Paired forearm rods of a fast picking robot are drawn together by tension springs, and a fork at each spring end passes the pull to a rod. The rod is 14 mm thick. A fixed 4 mm pin crosses it and projects at both sides, and the fork must swing on that pin as the rod tilts up to 40 degrees either way. The spring pulls steadily with 108 N; its hook, of 2 mm wire and 9 mm inside width, bears 24.5 mm from the pin's axis. The joint runs dry, and every gram moves with the arm. Twelve forks a robot make 300 a year.

Low mass, dry running on steel and a slotted shape with a lug suit PA12, printed from powder. At 300 a year a mould has few pieces to pay for it.

Two 4 mm cheeks straddle the rod with a 14.6 mm gap, and 4.3 mm holes turn freely on the pin. The slot ends 17 mm from the pin. At 40 degrees the rod's flank reaches 5 x tan 40 + 7 / cos 40 = 13.3 mm within the fork's 10 mm width, so it stays clear.

The bridge behind the slot is 5 mm thick. Taken as a simple beam between the cheeks, it sees about 108 x 18.6 / 4 / 41.7 = 12 MPa. A 3 mm thick lug carries the hook in a 3.4 mm eye; its net section, 4.2 x 3 mm, sees 8.6 MPa. Both are low for PA12, but the pull never stops, so creep needs a long test. The fork is tumbled after printing.

The part in build123d (millimetres):

```python
"""Spring fork. It swings on a pin along y; the spring's hook goes through the eye in its lug."""

from collections import namedtuple
from build123d import *

PITCH = {3: 0.5, 4: 0.7, 5: 0.8, 6: 1, 8: 1.25, 10: 1.5, 12: 1.75, 16: 2, 20: 2.5}  # ISO metric coarse
ROD_D = 14
PIN_D = 4
FORK_LENGTH = 22
FORK_H = 10
FORK_CHEEK = 4
HOOK_AT, LUG, LUG_EYE = FORK_LENGTH + 2.5, (7.6, 3, 4.5), 3.4  # the lug for a hook: width, thickness, and reach into the hook
X = Vector(1, 0, 0)
Y = Vector(0, 1, 0)
UP = (Align.CENTER, Align.CENTER, Align.MIN)
Bore = namedtuple("Bore", "at way d depth kind", defaults=["drilled"])  # kind: drilled, reamed, flat, tapped, "fine" for a pitch of 1, or "blind" for a tapped blind hole


def pilot_depth(bore):
    """A blind thread is drilled three pitches deeper than it is tapped."""
    return bore.depth + 3 * PITCH[bore.d] if bore.kind == "blind" else bore.depth


def drill(bores):
    """Cuts these holes in the part that is being built."""
    for d, depth, kind in dict.fromkeys(b[2:] for b in bores):
        alike = [b for b in bores if b[2:] == (d, depth, kind)]
        with Locations(*[Plane(b.at, z_dir=b.way) for b in alike]):
            Cylinder(d / 2, depth, align=UP, mode=Mode.SUBTRACT)
            if kind == "blind":
                Cylinder((d - PITCH[d]) / 2, pilot_depth(alike[0]), align=UP, mode=Mode.SUBTRACT)


gap = ROD_D + 0.6
with BuildPart() as fork:
    with BuildSketch(Plane.XZ):
        Circle(FORK_H / 2 + 1)
        Rectangle(FORK_H, FORK_LENGTH, align=(Align.CENTER, Align.MIN))
    extrude(amount=gap / 2 + FORK_CHEEK, both=True)
    fillet(fork.edges().filter_by(Axis.X).group_by(Axis.Z)[-1], 6)
    with BuildSketch(Plane.YZ):
        RectangleRounded(gap, 2 * (FORK_LENGTH - 5), 3)
    extrude(amount=FORK_H, both=True, mode=Mode.SUBTRACT)
    with BuildSketch(Plane.YZ.offset(-LUG[1] / 2)) as lug:
        with Locations((0, FORK_LENGTH)):
            Rectangle(LUG[0], HOOK_AT + LUG[2] - FORK_LENGTH, align=(Align.CENTER, Align.MIN))
        fillet(lug.vertices().group_by(Axis.Y)[-1], 3)
    extrude(amount=LUG[1])
    drill([Bore((0, -gap, 0), Y, PIN_D + 0.3, 2 * gap), Bore((-LUG[1], 0, HOOK_AT - 0.5), X, LUG_EYE, 2 * LUG[1])])

result = fork.part
```
